- The band that forms the back, top and front of a hood over a robot's waist motor and wiring.
- Datum: waist axis at the turntable's top; x forward, z up.
- Turret: open to the top and the rear. Its floor and side walls end at x −175; sill at z 86 as far as x −40, then an edge rising at 48° to x 90, z 230.
- Two 2 mm side plates, 174 mm apart inside (y −58 to 116), will be cut to this part's profile and joined to it.
- Motor: centred at x −51, within 56 mm of that centre, top at z 166.
- Wiring loops up to about z 256 between x −60 and 40.
- The shoulder boss begins at x 92.
- Foam strips 8 mm wide and 6 mm thick, squeezed by 2, seal the edges. The one at the foot lies on the turntable, whose radius is 215.
- Spatter and dust; no load but handling.
- Quantity: 400 a year.

The wiring sets the height and the shoulder boss sets the front. I put the top at z 277 and the front wall at x 90, which is 2 mm short of the boss.

One strip of 2 mm 5052 makes the whole band, laser cut and folded three times: 45°, 45° and 90°. No mould is needed, and the alloy welds well to the side plates. The inner bend radius is one thickness.

The rear wall stands at x −190, 15 mm behind the turret, which leaves room for the foam. It starts 1 mm above the turntable. From z 136 the back slopes forward at 45° to the top, and still passes well over the motor. The front wall drops 45 mm and ends 2 mm above the turret's edge.

The turntable's round edge limits how far back the rear wall can stand. At the rear corner on the +y side, the inner corner of the foam lies at x −180 and y 108, which is 210 mm from the waist axis and 5 mm inside the turntable's edge. With the wall at x −198 it would lie at 217 mm, 2 mm beyond the edge, and leave a hole of about 4 by 2 mm for dust. Between the rear wall and the turret there are 13 mm, so the 8 mm foam has 5 mm to spare. The model below has only the band and no foam.

The band has no holes; the side plates carry the fixings.

CAD program (FreeCAD, mm):

```python
"""Turret cover. Here z is measured from the floor, 215 mm below the turntable's top."""

import math
import FreeCAD as App
import Part
from FreeCAD import Vector


def polar(r, angle, about=(0, 0)):
    return (about[0] + r * math.cos(math.radians(angle)), about[1] + r * math.sin(math.radians(angle)))


DISC_TOP = 215
TURRET_NEAR = -60
TURRET_FAR = 118
SILL_Z = 301
SEAM_X = -40
COVER_FRONT = 90
COVER_TOP = 492
SEAM_TOP = SILL_Z + (COVER_FRONT - SEAM_X) * math.tan(math.radians(48))
COVER_REAR, COVER_KNEE, COVER_RIDGE, COVER_T = -190, 351, -49, 2  # further back, the foam's corner would miss the turntable
COVER_FOOT, COVER_LIP = DISC_TOP + 1, SEAM_TOP + 2
COVER_Y = (TURRET_NEAR + COVER_T, TURRET_FAR - COVER_T)


def cover_panels():
    """The band of the hood, which is welded between its two sides: a sloping back, a rear wall, and a top with its front wall.

    The inner radius of every bend is one thickness.
    """
    t, (y0, y1) = COVER_T, COVER_Y
    back, front = 2 * t * math.tan(math.radians(22.5)), COVER_FRONT - 2 * t
    # each bend as (centre, from angle, to angle), from the rear wall to the front wall
    bends = [
        ((COVER_REAR + 2 * t, COVER_KNEE - back), 180, 135),
        ((COVER_RIDGE + back, COVER_TOP - 2 * t), 135, 90),
        ((front, COVER_TOP - 2 * t), 90, 0),
    ]

    def side(r):
        """The points of one side of the sheet, from foot to lip, with three for each bend's arc."""
        points = [(COVER_REAR + 2 * t - r, COVER_FOOT)]
        for centre, a, b in bends:
            points += [polar(r, angle, centre) for angle in (a, (a + b) / 2, b)]
        points.append((front + r, COVER_LIP))
        return [Vector(x, y0, z) for x, z in points]

    outside, inside = side(2 * t), side(t)[::-1]
    edges = []
    for points, following in ((outside, inside), (inside, outside)):
        for i in range(0, 3 * len(bends), 3):
            edges.append(Part.LineSegment(points[i], points[i + 1]).toShape())
            edges.append(Part.Arc(points[i + 1], points[i + 2], points[i + 3]).toShape())
        edges.append(Part.LineSegment(points[-2], points[-1]).toShape())
        edges.append(Part.LineSegment(points[-1], following[0]).toShape())

    return Part.Face(Part.Wire(edges)).extrude(Vector(0, y1 - y0, 0))


cover = cover_panels()

result = cover
Part.show(result)
```
